On a bench grinder's right-hand guard, this bracket carries a tilting tool rest and slides with it, 33 mm toward the wheel and 4 mm away. Put the origin on the tilt axis at the guard's face, with x toward the wheel and y up: two M6 bolts enter the guard at (57.2, -33.5) and (79.2, -33.5), and the rest's ear stands 14 mm off that face on the motor side, with 48 face teeth, 0.8 mm high, between radii 9 and 12.1, their flanks 30 degrees off the tilt axis and a gap between two of them on the x axis when the rest is level, clamped by a knob with an M6 stud. The rest lies above the axis and tilts from level to 45 degrees, its edge at the wheel rising, its underside passing 13.5 mm from the axis, and takes 150 N downward, 37.5 mm beyond the guard's face, among grit; 20,000 are needed a year.

Teeth, slot and boss all draw in one direction, so a die casting in A380 makes them together; only the M6 thread is cut afterwards.

The plate is 7 mm thick, and a boss brings the matching teeth up to the ear. The thread runs through both, 13.1 mm deep. A ring-shaped core from behind keeps the boss from becoming one thick lump.

The slot gives the 37 mm of travel over two bolts 22 mm apart. It is 7 mm wide, and 6.3 at the guard because of its draft, so an M6 bolt still passes.

The load twists the leg with about 150 x 0.041 = 6.2 Nm, and the slot is its weak place. A web therefore leaves at least 12 mm of metal above the slot, against 7 below.

The head follows the rest's underside with a flat and a 45 degree slope. It clears the rest by about 0.35 mm at both end positions, so the teeth alone seat it, and stops a loose rest just beyond them.

The part in CadQuery (millimetres):

```python
"""Right rest bracket."""

from math import cos, radians, tan
import cadquery as cq

DRAFT = 2
WHEEL_D = 152
REST_GAP = 1.2
REST_BACK = 18
REST_DROP = 24.5
REST_PIVOT = (-WHEEL_D / 2 - REST_GAP - REST_BACK, -REST_DROP)
REST_TILT = 45
BRACKET_T, BRACKET_BOSS, BRACKET_BOSS_R, HEAD_R, LEG_W = 7, 6.1, 12.5, 13.4, 21
WEB_KNEE, WEB_END = (40, -11), -19                  # a web over the slot takes the twist of the long rest
BRACKET_BOLTS, REACH, BACK_OFF = [(-38, -58), (-16, -58)], 33, 4    # the slot brings a fully tilted rest up to a wheel that is worn by 10
TEETH, TEETH_R, TOOTH_H, FLANK = 48, (9, 12.1), 0.8, 30     # face teeth on boss and ear lock the tilt in steps of 7.5 degrees
TEETH_GAP = 0.9
REST_STUD = (6, 25)


def outline(points):
    """A sketch from corners (x, y, radius)."""
    corners = [(x, y) for x, y, _ in points]
    sketch = cq.Sketch().polygon(corners + corners[:1])
    for x, y, r in points:
        sketch = sketch.vertices(cq.selectors.NearestToPointSelector((x, y, 0))).fillet(r).reset()
    return sketch


def boss(r, z0, z1, angle=DRAFT):
    """A drafted round boss with the radius r at its tip, z1."""
    base_r = r + abs(z1 - z0) * tan(radians(angle))
    return (
        cq.Workplane("XZ")
        .polyline([(0, z0), (base_r, z0), (r, z1), (0, z1)])
        .close()
        .revolve(360, (0, 0, 0), (0, 1, 0))
    )


def tooth_profile(r):
    """Half way across the gap the tooth is half a pitch thick."""
    half = r * tan(radians(90 / TEETH)) + TEETH_GAP * tan(radians(FLANK)) / 2
    tip = half - TOOTH_H * tan(radians(FLANK))
    return [(-half, 0), (half, 0), (tip, -TOOTH_H), (-tip, -TOOTH_H)]


def face_teeth(z):
    """They hang from the height z and point at the axis."""
    tooth = (
        cq.Workplane("YZ", origin=(TEETH_R[0], 0, z))
        .polyline(tooth_profile(TEETH_R[0]))
        .close()
        .workplane(offset=TEETH_R[1] - TEETH_R[0])
        .polyline(tooth_profile(TEETH_R[1]))
        .close()
        .loft(ruled=True)
        .val()
    )
    return cq.Workplane("XY").polarArray(0, 0, 360, TEETH).eachpoint(lambda loc: tooth.moved(loc))


def bracket_room():     # cores the boss from behind
    profile = (
        cq.Sketch()
        .polygon([(5.7, 0), (9.8, 0), (9.2, -10), (6.3, -10), (5.7, 0)])
        .vertices("<Y")
        .fillet(1)
        .reset()
    )
    return cq.Workplane("XZ").placeSketch(profile).revolve(360, (0, 0, 0), (0, 1, 0))


def bracket_casting():
    """The origin is on the pivot, at the face that lies on the guard. The head's flat and slope stop the rest."""
    slot_y, (front, rear) = BRACKET_BOLTS[0][1] - REST_PIVOT[1], [y - REST_PIVOT[0] for y, _ in BRACKET_BOLTS]
    low, end, nose = slot_y - LEG_W / 2, rear + BACK_OFF + LEG_W / 2, 21.5
    plate = outline([
        (-10, low, 8),
        (end, low, 10),
        (end, WEB_END, 10),
        (*WEB_KNEE, 20),
        (16.5, HEAD_R, 4),
        (-HEAD_R * tan(radians(REST_TILT / 2)), HEAD_R, HEAD_R),
        (-nose, HEAD_R / cos(radians(REST_TILT)) - nose * tan(radians(REST_TILT)), 3),
    ])
    slot = (
        cq.Workplane("XY", origin=((front - REACH + rear + BACK_OFF) / 2, slot_y, -BRACKET_T))
        .slot2D(rear - front + REACH + BACK_OFF + 7, 7)
        .extrude(BRACKET_T, taper=3)
    )
    return (
        cq.Workplane("XY")
        .placeSketch(plate)
        .extrude(-BRACKET_T, taper=DRAFT)
        .union(boss(BRACKET_BOSS_R - 0.2, -BRACKET_T, -BRACKET_T - BRACKET_BOSS))
        .union(face_teeth(-BRACKET_T - BRACKET_BOSS))
        .cut(slot)
        .cut(bracket_room())
    )


stud_hole = cq.Workplane("XY").circle(REST_STUD[0] / 2).extrude(-BRACKET_T - BRACKET_BOSS)

result = bracket_casting().cut(stud_hole)
```
